- This is the end stop of a robot's base joint, which must turn 180° each way. The stop therefore has to give way by 10° to either side before it holds.
- Datum: the pivot, a fixed upright pin of 28 mm. Its head leaves 25.5 mm of height above the seat.
- The joint's axis is 342 mm from the pivot. A round steel dog of 26 mm travels round it at a radius of 195 mm.
- Two stop pads, 36 mm long, face each other across the line from pivot to joint axis. Their middles are 50 mm from the pivot, and their faces 25.7 mm either side of the line.
- At the drive's peak torque the dog pushes with 19.6 kN. In a full-speed crash this part may be spoilt, but not the dog or the base.
- Coolant and dust; no lubrication. 300 a year.

The dog must meet the lever's end and the pads its flanks, so the piece is a flat bar with an eye. Its nose, with a 7 mm radius, is centred 147 mm from the pivot, right on the dog's circle.

From 34 to 70 mm out, the flanks slope by 10°, so that at the end of the swing they lie flat on a pad instead of digging in with an edge. The 28.5 mm eye turns freely on the pin, and 25 mm of thickness leaves 0.5 mm under its head.

The worst section is just past the pad, 70 mm out and 27.3 mm wide: 19,600 × 77 / (25 × 27.3² / 6) = 486 MPa. 42CrMo4, hardened and tempered to a yield of about 900 MPa, which must be ordered since the standard promises less at this thickness, takes nearly twice that; beyond it the lever bends and is replaced.

Plasma cuts the outline from annealed 30 mm plate, preheated against cracks. Hardening and tempering come after the cut, which would otherwise leave a brittle edge just where the lever must bend. Then the eye is milled, and both faces down to 25 mm, +0/−0.2: plate rolled to 25 mm can come a millimetre too thick, and would jam under the pin's head. Paint keeps rust off.

The model, in FreeCAD:

```python
"""Stop lever."""

import math
import FreeCAD as App
import Part
from FreeCAD import Vector

LEVER_THICK = 25
LEVER_REACH = 147
LEVER_SWING = 10
LEVER_HUB, LEVER_TIP, LEVER_FLANK = 20, 7, (34, 70)  # radii; from and to where its flank lies on a pad
LEVER_PIN = 28
LEVER_PLAY = 0.5


def lever_outline():
    """A round hub, flanks that lie flat on the pads at the ends of its swing, and a tapered nose."""
    start, end = LEVER_FLANK
    side = [(0, LEVER_HUB), (start, LEVER_HUB), (end, LEVER_HUB - (end - start) * math.tan(math.radians(LEVER_SWING))), (LEVER_REACH, LEVER_TIP)]
    upper = Part.makePolygon([Vector(x, y, 0) for x, y in side])
    lower = Part.makePolygon([Vector(x, -y, 0) for x, y in reversed(side)])
    hub = Part.Arc(Vector(0, -LEVER_HUB, 0), Vector(-LEVER_HUB, 0, 0), Vector(0, LEVER_HUB, 0)).toShape()
    nose = Part.Arc(Vector(LEVER_REACH, LEVER_TIP, 0), Vector(LEVER_REACH + LEVER_TIP, 0, 0), Vector(LEVER_REACH, -LEVER_TIP, 0)).toShape()
    return Part.Face(Part.Wire(upper.Edges + [nose] + lower.Edges + [hub]))


piece = lever_outline().extrude(Vector(0, 0, LEVER_THICK))
eye = Part.makeCylinder((LEVER_PIN + LEVER_PLAY) / 2, LEVER_THICK + 1, Vector(0, 0, -0.5))

result = piece.cut(eye)
Part.show(result)
```
